This part joins a robot's turning spindle to two upright side plates, each of which carries a gearmotor; the two motor shafts face each other and must lie on one line. With the origin on the spindle's axis at its top face, the spindle offers a 53 mm table, a spigot 23.98 mm in diameter and 2 mm high, four M4 threads on a 44 mm circle, the first 22.5° from +x toward +y, and a 4 mm dowel at x = 22 mm, and leads rise through its 17 mm bore. The side plates are 5 mm thick and 130 mm long at the foot, their inner faces lie at y ±27 mm, and the shafts run along y, 50 mm up. Each plate passes on up to 3.6 N·m about its shaft. Ten a year, for indoor use.

Alignment of the two shafts decides the design. I mill a block of aluminium 6061-T6, 120 × 54 × 8 mm, whose long edges are the seats for the side plates. Two 3.98 mm holes at x ±41 are reamed right across the block. Each holds a dowel at both ends, so both plates take their position from the same two bores.

Four M3 threads in each edge, at x ±30 and ±51, clamp the plates. Across the outer pair, 3.6 N·m is about 35 N. The 8 mm thickness leaves 2 mm of metal above and below the dowel holes.

A 24 mm bore centres the floor on the spigot and lets the leads through. Four countersunk M4 screws hold it down from above with nothing standing proud. The spindle's dowel enters a slot 4.02 mm wide and 5 mm long, its length along x, which fixes the angle and still lets the floor lift off. A round hole won't do, since the bore already places the floor along x: with 0.01 mm of play to each side at the spigot and about 0.006 mm at the dowel, the floor wouldn't go on if the 22 mm distances in floor and spindle differed by more than about 0.016 mm. The slot gives the dowel about 0.5 mm to each side along x.

The part in CadQuery (millimetres):

```python
"""Turret floor. Two holes, reamed right across, hold the dowels of both cheeks, and so put the two gearheads in line"""

import math
import cadquery as cq

EDGE = 0.3  # lead-in on bores and pins
PITCH = {2: 0.4, 2.5: 0.45, 3: 0.5, 4: 0.7, 5: 0.8}
CLEAR = {2: 2.4, 2.5: 2.9, 3: 3.4, 4: 4.5, 5: 5.5}
SUNK_HEAD = 2.24  # ISO 10642, times the thread
DOWEL_PRESS = 3.98
DOWEL_SLIP = 4.02
DOWEL_SLOT_L = 5  # the floor is centred by its bore, so the spindle's dowel lies in a radial slot and only fixes the angle
CHEEK_GAP = 54
FLOOR_T = 8
FLOOR_L = 120
FLOOR_SCREWS = (-51, -30, 30, 51)
FLOOR_THREAD = 8
FLOOR_DOWELS = (-41, 41)
TABLE_PCD = 44
SPIGOT_D = 24


def polar(radius, angle):
    return radius * math.cos(math.radians(angle)), radius * math.sin(math.radians(angle))


def circle_of(pcd, count, start=0):
    return [polar(pcd / 2, start + 360 * k / count) for k in range(count)]


TABLE_SCREWS = circle_of(TABLE_PCD, 4, 22.5)
TABLE_DOWEL = polar(TABLE_PCD / 2, 0)


def tapped(d, depth):
    """A blind thread below z = 0, with the drilled room under it."""
    core, floor = (d - PITCH[d]) / 2, -depth - 3 * PITCH[d]
    return (
        cq.Workplane("XZ")
        .polyline([(0, 0), (0, floor - 0.6 * core), (core, floor), (core, -depth), (d / 2, -depth), (d / 2, 0)])
        .close()
        .revolve(360, (0, 0), (0, 1))
        .val()
    )


def sunk_hole(d):
    """Seat of an ISO 10642 screw."""
    return CLEAR[d], SUNK_HEAD * d, 90


def seat_hole(d):
    """A reamed bore with its lead-in."""
    return d, d + 2 * EDGE, 90


floor = (
    cq.Workplane("XY")
    .box(FLOOR_L, CHEEK_GAP, FLOOR_T, centered=(True, True, False))
    .copyWorkplane(cq.Workplane("XY", origin=(0, 0, FLOOR_T)))
    .pushPoints([(0, 0)])
    .cskHole(*seat_hole(SPIGOT_D))
    .pushPoints(TABLE_SCREWS)
    .cskHole(*sunk_hole(4))
    .pushPoints([TABLE_DOWEL])
    .slot2D(DOWEL_SLOT_L, DOWEL_SLIP)
    .cutThruAll()
)

thread = tapped(3, FLOOR_THREAD)
for way in (1, -1):
    edge = cq.Plane(origin=(0, way * CHEEK_GAP / 2, FLOOR_T / 2), xDir=(1, 0, 0), normal=(0, way, 0))
    floor = (
        floor.copyWorkplane(cq.Workplane(edge))
        .pushPoints([(x, 0) for x in FLOOR_SCREWS])
        .cutEach(lambda loc: thread.moved(loc), True)
        .pushPoints([(x, 0) for x in FLOOR_DOWELS])
        .cskHole(*seat_hole(DOWEL_PRESS))
    )

result = floor
```
